Design the push handle for a pit trolley. It has a second job: the fitter pulls it out of its socket and slips its lower end over the stub of a hand pump. The socket is 26 mm square inside and 287 mm deep, and its floor is 175 mm above the pit floor. The pump's stub is 20 mm round and stands 74 mm free. A bought push-on grip, 88 mm long and made for 25 mm square tube, goes on the top. The top should come between 650 and 800 mm above the pit floor. Reckon with 200 N of push at the grip, or 100 N when pumping. Hands are wet and oily, and it gets pulled in and out all day. 40 a year, two per trolley.

The socket and the grip both call for a 25 mm square section, and the pump's stub sets the wall. With 2 mm the tube is 21 mm inside and slides over the 20 mm stub. So this is plain S235 tube, sawn to 542 mm, which puts its top 717 mm above the pit floor. Such tube is welded, and the seam inside can stand as high as the 1 mm of play on the stub, so it must be filed flush over the lowest 80 mm before plating.

Pushing with 200 N gives 43 N m at the socket's mouth. Pumping with 100 N gives the same at the end of the stub. Both make about 35 MPa, so mild steel is enough.

It is zinc-plated, because paint would scrape off in the socket. It has no holes or stops: it rests on the socket's floor by its own weight.

The model, in CadQuery:

```python
"""Handle, lying along X: x = 0 is its lower end, which stands on the socket's floor."""

import cadquery as cq

HANDLE = 25
HANDLE_L = 542
HANDLE_WALL = 2
HANDLE_R = 3


def box_bar(w, h, r, length):
    """A solid bar along X with rounded long edges: w along Y, h along Z."""
    return cq.Workplane("YZ").rect(w, h).extrude(length).edges("|X").fillet(r)


def box_section(w, h, wall, r, length):
    """A hollow section along X: w along Y, h along Z."""
    bore = box_bar(w - 2 * wall, h - 2 * wall, r - wall, length)
    return box_bar(w, h, r, length).cut(bore)


handle = box_section(HANDLE, HANDLE, HANDLE_WALL, HANDLE_R, HANDLE_L)

result = handle
```
